A tracked mower's left side plate is 4 mm steel, and behind a bend in its top edge that edge falls at 20 degrees for 222 mm to an electrical box, with only a 36 mm band of plate between edge and window. This part stiffens the band from inside against shaking and against the 433 Nm with which the tracks push the frame out of square, and at the bend it joins a level rail of 30 mm square section, flush with the plate's edge. A throttle is fixed through the plate 40.5 mm along the slope from the bend and 11.9 mm below the edge: its nut, 11 mm across, stands 4 mm proud of the inner face, and its screw reaches 8 mm in. The mower works outdoors in the wet; 600 are needed a year.

A strip of plate 36 mm wide and 4 mm thick bends sideways easily: its second moment is 192 mm4. A 30 x 30 x 2 mm square tube has more than 100 times that, fits in the band without covering the window, and matches the level rail. I saw it from S235 tube, weld it in and powder coat it with the frame.

The slope changes by 20 degrees at the bend, so this end is mitred at 10 degrees and meets an equal cut on the other rail. The tube is 215 mm long along its top. It stops 7 mm short of the box, and the plate alone bridges that gap.

The throttle's nut would hold the tube off the plate. A 12 mm hole through the outer wall only makes room for it, and the screw's tip ends inside the hollow.

The part in FreeCAD (millimetres):

```python
"""Left slope rail."""

import FreeCAD as App
import Part
from FreeCAD import Vector
from math import cos, radians, sin, tan

ROOF_Z = 587
KNEE = (144, ROOF_Z)
RAIL_SLOPE = 20
RAIL = 30
RAIL_WALL = 2
SLOPE_RAIL = 215
RAIL_HOLE = 12
THROTTLE = (178, 562)


def sloped(start, slope, along, below=0):
    """The place so far along a line that rises by slope from start, and so far below it."""
    a = radians(slope)
    return (
        start[0] + along * cos(a) + below * sin(a),
        start[1] + along * sin(a) - below * cos(a),
    )


def rounded_bar(side, radius):
    """A square bar along the rail's axis, its long edges rounded."""
    bar = Part.makeBox(SLOPE_RAIL, side, side, Vector(0, -side / 2, -RAIL / 2 - side / 2))
    long_edges = [e for e in bar.Edges if e.BoundBox.XLength > SLOPE_RAIL / 2]
    return bar.makeFillet(radius, long_edges)


THROTTLE_ON_RAIL = sloped((0, 0), RAIL_SLOPE, THROTTLE[0] - KNEE[0], KNEE[1] - THROTTLE[1])

bore = rounded_bar(RAIL - 2 * RAIL_WALL, RAIL_WALL)
mitre = Part.Face(
    Part.makePolygon(
        [
            Vector(0, -RAIL, 0),
            Vector(0, -RAIL, -RAIL),
            Vector(RAIL * tan(radians(RAIL_SLOPE / 2)), -RAIL, -RAIL),
            Vector(0, -RAIL, 0),
        ]
    )
).extrude(Vector(0, 2 * RAIL, 0))
# room for the throttle's nut
bolt_hole = Part.makeCylinder(
    RAIL_HOLE / 2,
    RAIL,
    Vector(THROTTLE_ON_RAIL[0], 0, THROTTLE_ON_RAIL[1]),
    Vector(0, -1, 0),
)

result = rounded_bar(RAIL, 2 * RAIL_WALL).cut(bore).cut(mitre).cut(bolt_hole)
Part.show(result)
```
